A toy robot's leg swings on a 3 mm hip shaft and is made of two halves; this inner one, which faces the robot's middle and must fit either leg, also takes the drive. From the hip axis in the leg's middle plane (y up, z toward the robot's middle), a gearbox face stands at z 22.3 and the pelvis wall at z −11.5, a 5 mm crank pin circles at 3 mm radius about y 30 between z 15.6 and 19.6, a 3 mm ankle pin carries a foot 52.6 mm wide at y −158.8, and a link 4.4 mm thick runs in the middle plane 5 to 15.5 mm behind the centre line. The other half has screw bosses at y −28, −83 and −116; the crank pushes with about 127 N at mid-stroke when its clutch slips, a child with 20 N sideways at the sole, 180 mm down, and 120,000 are needed a year.

Drive lever, hip bearing and half a leg become one ABS moulding, so no joint lies between crank and thigh.

The lever rises above the hip and is 3.2 mm thick and about 17.6 mm wide. At 127 N, with the pin at its highest, it bends with 127 × 33 = 4,200 N mm, about 25 MPa. Its slot is 5.2 mm wide and 12 mm long, since the pin also moves up and down; pressure there is 127/(5 × 2.7) = 9 MPa beside the lead-in.

The hip bore is 3.12 mm and bears only in the 5 mm next to the gearbox. Beyond that it opens to 4.2 mm, so the long tube just spaces the leg from the pelvis wall. Bearing wide apart, here and in the outer half, resists the sideways push.

Below the shin the body flares to an ear beside the foot, with a blind hole that keeps the ankle pin in. Ribs 0.4 mm from the link stop it buckling. They stand both before and behind, because the piece is turned round for the other leg.

The part in CadQuery (millimetres):

```python
"""Leg inner. It is drawn as in the brief, with z toward the robot's middle, and mirrored last: in the finished solid z points away from the middle."""

import math
import cadquery as cq

WALL = 2
DRAFT = 0.7
PLAY = 0.2
SKIN, MIDDLE, ROOM = 0, -WALL / 2, -WALL
CLEAR_D = 2.9
BOSS_D = 5.5
WELL_D = 5.7
TUBE_D = 8.4
FLOOR, LIP = 1.8, 1
HIP_Z = 180
ANKLE_Z = 22
LEG_X = 35
CRANK_RISE, CRANK_R = 30, 3
STRIDE = math.degrees(math.atan(CRANK_R / CRANK_RISE))
LEG = (HIP_Z - ANKLE_Z) / math.cos(math.radians(STRIDE))
PELVIS_X = 48.5
THIGH_TOP, KNEE_Y, KNEE_D, KNEE_Z, ANKLE_D, ANKLE_FORK_Z = -9.5, -83, 20, 27, 18, 28.5
LEG_SCREWS = [(0, -28), (0, KNEE_Y), (0, -116)]
SHAFT_D = 3
RUNNING = 0.12
LEAD_IN = 0.6
BOX_OUT = 12.7
CRANK_PIN_D = 5


def rect(x0, y0, x1, y1, r=0):
    """An outline is a list of corners (x, y) or (x, y, radius), counterclockwise."""
    return [(x0, y0, r), (x1, y0, r), (x1, y1, r), (x0, y1, r)]


def centred(x, y, w, h, r=0):
    return rect(x - w / 2, y - h / 2, x + w / 2, y + h / 2, r)


def flipped(outline):
    return [(-x, *rest) for x, *rest in reversed(outline)]


def both(half):
    """A symmetric outline from its half at +X."""
    return half + flipped(half)


def pair(outline):
    return [outline, flipped(outline)]


def corners(outline, grow=0):
    """The outline moved out by grow: start, apex, end and weight of each corner's arc."""
    spots, found = [cq.Vector(p[0], p[1], 0) for p in outline], []
    for k, spot in enumerate(spots):
        before = (spot - spots[k - 1]).normalized()
        after = (spots[(k + 1) % len(spots)] - spot).normalized()
        turn = math.atan2(before.cross(after).z, before.dot(after))
        weight = math.cos(turn / 2)
        apex = spot + (before + after).normalized().cross(cq.Vector(0, 0, 1)) * (grow / weight)
        radius = outline[k][2] if len(outline[k]) > 2 else 0
        reach = max(radius + grow, 0.2) * math.tan(turn / 2) if radius else 0
        found.append((apex - before * reach, apex, apex + after * reach, weight))
    return found


def contour(outline, z=0, grow=0):
    arcs, up, edges = corners(outline, grow), cq.Vector(0, 0, z), []
    for (start, apex, end, weight), (onward, *_) in zip(arcs, arcs[1:] + arcs[:1]):
        if (end - start).Length > 1e-6:
            middle = ((start + end) * 0.5 + apex * weight) * (1 / (1 + weight))
            edges.append(cq.Edge.makeThreePointArc(start + up, middle + up, end + up))
        edges.append(cq.Edge.makeLine(end + up, onward + up))
    return cq.Wire.assembleEdges(edges)


def tiers(outline, levels, grow=0):
    """The outline through levels (z, inset)."""
    return cq.Workplane(obj=cq.Solid.makeLoft([contour(outline, z, grow - inset) for z, inset in levels], True))


def block(outline, z0, z1, grow=0, draft=DRAFT):
    """The outline at z0, drawn to z1; it narrows on the way, or widens if the draft is negative."""
    return tiers(outline, [(z0, 0), (z1, abs(z1 - z0) * math.tan(math.radians(draft)))], grow)


def pin(x, y, d, z0, z1, draft=DRAFT):
    """A round pin of diameter d at z0, drawn to z1."""
    base, height = cq.Plane((x, y, z0), (0.6, 0.8, 0), (0, 0, z1 - z0)), abs(z1 - z0)
    if draft:
        solid = cq.Solid.makeCone(d / 2, d / 2 - height * math.tan(math.radians(draft)), height)
    else:
        solid = cq.Solid.makeCylinder(d / 2, height)
    return cq.Workplane(obj=solid.moved(cq.Location(base)))


def turned(profile, x=0, y=0):
    """A profile of (radius, z) corners revolved about Z."""
    return (
        cq.Workplane("XZ")
        .polyline(profile)
        .close()
        .revolve(360, (0, 0, 0), (0, 1, 0))
        .rotate((0, 0, 0), (0, 0, 1), 37)
        .translate((x, y, 0))
    )


def trough(rows, grow=0):
    """A faceted half shell's body along Y through rows of (y, half width, height, chamfer)."""
    wires = []
    for y, half, height, bevel in rows:
        a, h, c, lean = half + grow, height + grow, bevel + 0.6 * grow, math.tan(math.radians(1))
        side = [(a, y, 0), (a - lean * (h - c), y, h - c), (a - c, y, h)]
        points = side + [(-px, py, pz) for px, py, pz in reversed(side)]
        wires.append(cq.Wire.makePolygon([cq.Vector(*p) for p in points], close=True))
    return cq.Workplane(obj=cq.Solid.makeLoft(wires, True))


def under(shape, body):
    """The shape without what stands above the parting outside the body: bosses and ribs that end inside a wall."""
    beyond = cq.Workplane().box(600, 600, 100, centered=(True, True, False)).cut(body)
    return shape.cut(beyond)


def tube(x, y, tip, root=45):
    """A screw tube that takes the other half's boss, whose tip lies at tip, in a socket."""
    return (
        pin(x, y, TUBE_D, tip - LIP, root, -0.55)
        .cut(pin(x, y, BOSS_D + PLAY, tip, tip - 2 * LIP, -2))
        .cut(pin(x, y, CLEAR_D, tip - 1, root + 1, 0))
    )


def well(x, y, tip):
    return pin(x, y, WELL_D, tip + FLOOR, 50, -0.55)


def lead_in(x, y, d, z, into):
    """A cone at the mouth of a bore, which lies at z and runs the way of into, 1 or -1."""
    return pin(x, y, d + 2 * LEAD_IN + 0.2, z - 0.1 * into, z + (LEAD_IN + 0.3) * into, 45)


LEVER_Z = 19
LEG_END = -134


def leg_body(grow=SKIN):
    """Thigh, knee, and the flare to the ankle's fork."""
    thigh = [(-54, 20.5, 18, 6), (-44, 21, LEVER_Z, 6)]
    rows = [(-LEG - 12, 18, ANKLE_FORK_Z, 7), (-131, 18, ANKLE_FORK_Z, 7), (-111, 18, 15, 5), (-60, 18, 15, 5), *thigh, (42, 21, LEVER_Z, 6)]
    return trough(rows, grow)


def leg_tools():
    """What is cut away to leave the ankle's ear and, above the thigh, the lever."""
    ear = block([(-10.5, -125), (-9, -LEG - 9, 8.9), (9, -LEG - 9, 8.9), (10.5, -125)], 0, 41, 0.3, 0.55)
    plate = block(both([(9, -15), (9, 6, 20), (7.5, CRANK_RISE + 8.5, 6)]), 0, 41, draft=0.55)
    return [
        block(rect(-40, -200, 40, LEG_END), 0, 40, draft=-0.55).cut(ear),
        block(rect(-40, THIGH_TOP, 40, 60), 0, 40, draft=-0.55).cut(plate),
    ]


def knee_disc(grow):
    return turned([(0, 5), (KNEE_D / 2 + grow, 5), (KNEE_D / 2 - 0.3 + grow, KNEE_Z - 1.5 + grow / 2), (KNEE_D / 2 - 2 + grow, KNEE_Z + grow), (0, KNEE_Z + grow)], 0, KNEE_Y)


def leg_blank():
    leg = leg_body().union(knee_disc(SKIN))

    # armour bands
    reach = leg_body(1)
    for y in (-12, -19.6, -27.2, -34.8, -42.4):
        leg = leg.union(tiers(rect(-30, y - 6.4, 30, y), [(0, 0), (16.5, 0.2)]).intersect(reach))

    # stud over the knee
    leg = leg.union(turned([(0, 13.5), (7, 13.5), (6.8, 18.6), (5.6, 19.4), (3, 19.4), (2.6, 18.9), (0, 18.9)], 0, -63))
    leg = leg.union(turned([(0, 27), (ANKLE_D / 2 - 0.3, 27), (ANKLE_D / 2 - 0.5, 31), (5.5, 33.2), (0, 33.2)], 0, -LEG))
    # it stiffens the ear
    leg = leg.union(tiers(both([(6.5, -LEG), (9.5, -129, 2)]), [(24, 0), (ANKLE_FORK_Z, 0.1), (ANKLE_FORK_Z + 0.9, 2)]))

    leg = leg.cut(leg_body(ROOM).union(knee_disc(ROOM)))
    for tool in leg_tools():
        leg = leg.cut(tool)

    # the walls go on into the pelvis
    for outline in pair(rect(19.1, THIGH_TOP - 1, 20.9, -3)):
        leg = leg.union(block(outline, 0, 12.5))

    return (
        leg.cut(pin(0, -LEG, SHAFT_D + RUNNING, 25, 31.5, 0))
        .cut(turned([(3.2, 26), (6.8, 26), (6.6, 30), (3.3, 30.6)], 0, -LEG))
        .cut(lead_in(0, -LEG, SHAFT_D + RUNNING, ANKLE_FORK_Z - WALL, 1))
    )


def leg_middle():
    return leg_body(MIDDLE).union(knee_disc(MIDDLE))


def link_guides():
    """Ribs that keep the link from buckling sideways; the legs share their halves, so there are some before and behind."""
    return [block(o, LINK_T / 2 + 0.4, 40, draft=-0.55) for y in (-16, -66) for o in pair(rect(LINK_SHANK[0] + 1, y - 0.7, 23, y + 0.7))]


LEG_TIP = 3
LINK_SHANK = (5.2, 15.4)
LINK_T = 4.4
HIP_TUBE_END = PELVIS_X - WALL - 0.4 - LEG_X


def make_leg_inner():
    leg = leg_blank()
    middle = leg_middle()
    for shape in [tube(x, y, -LEG_TIP) for x, y in LEG_SCREWS] + link_guides():
        leg = leg.union(under(shape, middle))

    # spacer tube round the hip shaft
    leg = leg.union(pin(0, 0, 7.4, -HIP_TUBE_END, LEVER_Z - 1, -0.55))
    # lever
    leg = leg.union(block(both([(8.7, -18, 3), (8.7, 6, 20), (7.2, CRANK_RISE + 8.2, 5.7)]), LEVER_Z - 3.2, LEVER_Z - 1, draft=0))
    leg = leg.union(pin(0, 0, 6.6, LEVER_Z - 1, LEG_X - BOX_OUT - 0.3, 0.55))

    for x, y in LEG_SCREWS:
        leg = leg.cut(well(x, y, -LEG_TIP))
    leg = leg.cut(pin(0, 0, SHAFT_D + RUNNING, -20, 30, 0))
    leg = leg.cut(pin(0, 0, 4.2, LEVER_Z - 2, -HIP_TUBE_END - 1, -0.55))

    # the crank's, with a lead-in
    slot = tiers(centred(0, CRANK_RISE, CRANK_PIN_D + PLAY, 2 * CRANK_R + CRANK_PIN_D + 1, 2.5), [(10, 0), (LEVER_Z - 0.5, 0), (LEVER_Z + 0.5, -1)])
    leg = leg.cut(slot).cut(lead_in(0, 0, SHAFT_D + RUNNING, LEG_X - BOX_OUT - 0.3, -1))
    return leg.mirror("XY")


result = make_leg_inner()
```
